Design the handle by which a technician unlatches and withdraws an optical module with finger and thumb, pulling up to 30 N straight out past a plugged-in cable. It joins two steel ears 0.5 mm thick, centred 8.325 mm either side of the middle, which reach 5.6 mm ahead of the nose face and from 0.1 to 7.1 mm above the heat-sink face, each with two 1.6 mm holes 3.8 mm ahead of the nose, 2.2 and 5 mm above the heat-sink face. A plug housing 12.4 wide and 7.7 high, centred 4.25 mm above the heat-sink face, must pass straight in; the handle may be 19 mm wide and reach 72 mm ahead of the nose, in rooms up to 70 °C, and 200,000 are needed yearly.

I mould the handle in stiff TPU directly over the ears. The plastic flows through the four holes, so the joint doesn't rest on adhesion alone.

The plug has to pass, so the handle is a frame: two rails 1.7 mm wide and 2.1 mm thick beside a window 31 mm long and 14.95 mm wide. At 30 N each rail carries 15 / 3.5 ≈ 4 MPa.

The roots stand 7.6 mm above the parting plane to wrap the ears, then fall to the rails. The whole handle slopes down by 1.7 degrees, which brings its top down to 0.35 mm where the window's corners close in under the plug. The plug's underside passes at 0.40 mm.

Beyond the window lies the grip. It narrows to 13 mm and widens again to 17.4 mm, so fingers pull against a shape and not just on friction. A sunk panel with a low ring adds hold without standing up into the plug's path.

The model, in FreeCAD:

```python
"""Pull tab.

The origin lies in the parting plane, midway between the rear ends of the roots, with x towards the module and z up.
In place it sits 1.7 mm ahead of the nose face and 0.2 mm above the heat-sink face, and the tab slopes down by TAB_FALL.
The ears' sizes, TAB_X and TAB_Z are given in the module's frame: nose face at x = -68.2, heat-sink face at z = 0.
"""

import FreeCAD as App
import Part
from FreeCAD import Vector
from math import radians, sqrt, tan

WIDTH = 18.35
HALF = WIDTH / 2
GAP = 0.1
DRAFT = 0.6
SHEET = 0.5
ARM_HALF, ARM_Z = HALF - GAP / 2, (1, 7.1)
ARM_Y = ARM_HALF - SHEET / 2
JOG_X, JOG, EAR_X, EAR_Z = (-69.45, -68.6), 0.55, -73.8, 0.1
EAR_HOLE_X, EAR_HOLE_Z, EAR_HOLE_D = -72, (2.2, 5), 1.6
TAB_X, TAB_Z, TAB_FALL = -69.9, 0.2, 1.7
TAB_L, TAB_T, RAIL_W, WINDOW_L, WINDOW_R = 54.8, 2.1, 1.7, 31, 4.5
ROOT_H, ROOT_L, ROOT_FOOT = 7.6, 3.8, 9.4
GRIP, WAIST, LOBE, BROW, END = (-32.5, HALF), (-42, 6.5), (-50.7, 8.9), (-53.6, 7.2), (-TAB_L, 4.4)  # points of the grip's outline
PANEL_X, PANEL_RIM, PANEL_DEPTH = -33.6, 1.3, 0.5
RING_X, RING_L, RING_W, RING_R, RING_RIB, RING_H = -43.3, 14.4, (9.4, 6.6, 8), 2.2, 1.1, 0.4  # widths: outer end, waist, inner end
MARKS, MARK_D = ((-32, 7.3, 0), (-51.2, 5, PANEL_DEPTH)), 2.6  # ejector marks: x, y, depth of their face


def lean(height, angle=DRAFT):
    return abs(height) * tan(radians(angle))


def outline(arcs, heel, inset=0):
    """The wire, symmetrical about the x axis, from a square end at x = heel round to a straight far end.

    Its sides run through tangent arcs (centre, radius), where a hollow arc has a negative radius.
    """
    normals = [Vector(0, 1, 0)]
    for (a, r), (b, s) in zip(arcs, arcs[1:]):
        normals.append((b - a) * (1 / (r - s)))
    normals.append(Vector(-1, 0, 0))

    left = [
        [centre + n * (radius - inset) for n in (start, (start + end).normalize(), end)]
        for (centre, radius), start, end in zip(arcs, normals, normals[1:])
    ]
    right = [[Vector(p.x, -p.y, 0) for p in reversed(arc)] for arc in reversed(left)]
    first, last = left[0][0], right[-1][-1]
    corners = Vector(heel - inset, first.y, 0), Vector(heel - inset, last.y, 0)
    curves = [
        Part.LineSegment(corners[0], first),
        *(Part.Arc(*arc) for arc in left),
        Part.LineSegment(left[-1][-1], right[0][0]),
        *(Part.Arc(*arc) for arc in right),
        Part.LineSegment(last, corners[1]),
        Part.LineSegment(corners[1], corners[0]),
    ]
    return Part.Wire([curve.toShape() for curve in curves])


def drafted(arcs, heel, height):
    """The solid that narrows by DRAFT from the outline at z = 0 to the height."""
    far = outline(arcs, heel, lean(height)).translated(Vector(0, 0, height))
    return Part.makeLoft([outline(arcs, heel), far], True, True)


def grip_arcs():
    """The arcs of the tab's waisted outline."""
    grip_r, lobe_r, end_r = 5, 2.5, 2.5
    waist = Part.Circle(Vector(*GRIP), Vector(*WAIST), Vector(*LOBE))
    brow = Part.Circle(Vector(*LOBE), Vector(*BROW), Vector(*END))
    hollow, bulge = waist.Center, brow.Center

    y = HALF - grip_r
    grip = Vector(hollow.x + sqrt((waist.Radius + grip_r) ** 2 - (y - hollow.y) ** 2), y, 0)

    # the lobe's corner lies between two arcs
    span = bulge - hollow
    far, near = waist.Radius + lobe_r, brow.Radius - lobe_r
    along = (far ** 2 - near ** 2 + span.Length ** 2) / (2 * span.Length)
    across = sqrt(far ** 2 - along ** 2)
    span.normalize()
    lobe = hollow + span * along + Vector(span.y, -span.x, 0) * across

    x = end_r - TAB_L
    end = Vector(x, bulge.y + sqrt((brow.Radius - end_r) ** 2 - (x - bulge.x) ** 2), 0)

    return [(grip, grip_r), (hollow, -waist.Radius), (lobe, lobe_r), (bulge, brow.Radius), (end, end_r)]


def make_ears():
    """The steel ears, which sit in the tab's roots."""
    y = ARM_Y - JOG - SHEET / 2
    ear = Part.makeBox(JOG_X[0] - EAR_X, SHEET, ARM_Z[1] - EAR_Z, Vector(EAR_X, y, EAR_Z))
    ear = ear.makeFillet(
        1, [e for e in ear.Edges if e.BoundBox.XMax < EAR_X + GAP and e.BoundBox.YLength > GAP]
    )
    for z in EAR_HOLE_Z:
        ear = ear.cut(
            Part.makeCylinder(EAR_HOLE_D / 2, SHEET, Vector(EAR_HOLE_X, y, z), Vector(0, 1, 0))
        )
    return Part.makeCompound([ear, ear.mirror(Vector(0, 0, 0), Vector(0, 1, 0))])


def make_pull_tab():
    face = TAB_T / 2
    arcs = grip_arcs()
    tab = drafted(arcs, 0, ROOT_H)

    corner = Vector(WINDOW_R - WINDOW_L, HALF - RAIL_W + lean(ROOT_H) - WINDOW_R, 0)
    window = drafted([(corner, WINDOW_R)], 1, -ROOT_H)
    tab = tab.cut(window.translated(Vector(0, 0, ROOT_H)))
    bottom = min(tab.Faces, key=lambda f: f.CenterOfMass.z)
    tab = tab.fuse(bottom.extrude(Vector(0, 0, -face)))

    # the roots fall to the rails
    points = [(1, -TAB_T), (1, ROOT_H), (-ROOT_L, ROOT_H), (-ROOT_FOOT, face),
              (-TAB_L - 1, face), (-TAB_L - 1, -TAB_T), (1, -TAB_T)]
    side = Part.Face(Part.makePolygon([Vector(x, -WIDTH, z) for x, z in points]))
    side = side.extrude(Vector(0, 2 * WIDTH, 0))
    for x, z, radius in ((-ROOT_L, ROOT_H, 2), (-ROOT_FOOT, face, 7)):
        edge = min(side.Edges, key=lambda e: e.CenterOfMass.distanceToPoint(Vector(x, 0, z)))
        side = side.makeFillet(radius, [edge])
    tab = tab.common(side)

    edges = [
        e for e in tab.Edges
        if min(v.Z for v in e.Vertexes) > face - GAP
        and (e.CenterOfMass.x < -WINDOW_L / 2 or e.BoundBox.XLength > GAP)  # all but those across the roots
    ]
    tab = tab.makeFillet(0.4, edges)
    bottom = min(tab.Faces, key=lambda f: f.CenterOfMass.z)
    tab = tab.makeFillet(0.3, [e for e in bottom.Edges if e.CenterOfMass.x < -GAP])

    panel = Part.Face(outline(arcs, 0, PANEL_RIM)).extrude(Vector(0, 0, PANEL_DEPTH))
    panel = panel.common(
        Part.makeBox(TAB_L, WIDTH, ROOT_H, Vector(PANEL_X - TAB_L, -HALF, -ROOT_H / 2))
    )
    panel = panel.makeFillet(
        0.4, [e for e in panel.Edges if e.BoundBox.XMin > PANEL_X - GAP and e.BoundBox.ZLength > GAP]
    )
    tab = tab.cut(panel.translated(Vector(0, 0, face - PANEL_DEPTH)))

    end, (outer, waist, inner) = RING_L / 2, (w / 2 for w in RING_W)
    rim = Part.Wire([
        Part.Arc(Vector(-end, -outer, 0), Vector(0, -waist, 0), Vector(end, -inner, 0)).toShape(),
        Part.LineSegment(Vector(end, -inner, 0), Vector(end, inner, 0)).toShape(),
        Part.Arc(Vector(end, inner, 0), Vector(0, waist, 0), Vector(-end, outer, 0)).toShape(),
        Part.LineSegment(Vector(-end, outer, 0), Vector(-end, -outer, 0)).toShape(),
    ])
    core = Part.Face(rim).makeOffset2D(-RING_R)  # growing it again rounds the corners
    height = Vector(0, 0, RING_H)
    ring = core.makeOffset2D(RING_R).extrude(height)
    ring = ring.cut(core.makeOffset2D(RING_R - RING_RIB).extrude(height))
    tab = tab.fuse(ring.translated(Vector(RING_X, 0, face - PANEL_DEPTH)))

    for x, y, depth in MARKS:
        for mark_y in (y, -y):
            tab = tab.cut(Part.makeCylinder(MARK_D / 2, GAP, Vector(x, mark_y, face - depth - GAP)))

    ears = make_ears().translated(Vector(-TAB_X, 0, -TAB_Z))
    return tab.cut(ears.rotated(Vector(0, 0, 0), Vector(0, 1, 0), TAB_FALL))


result = make_pull_tab()
Part.show(result)
```
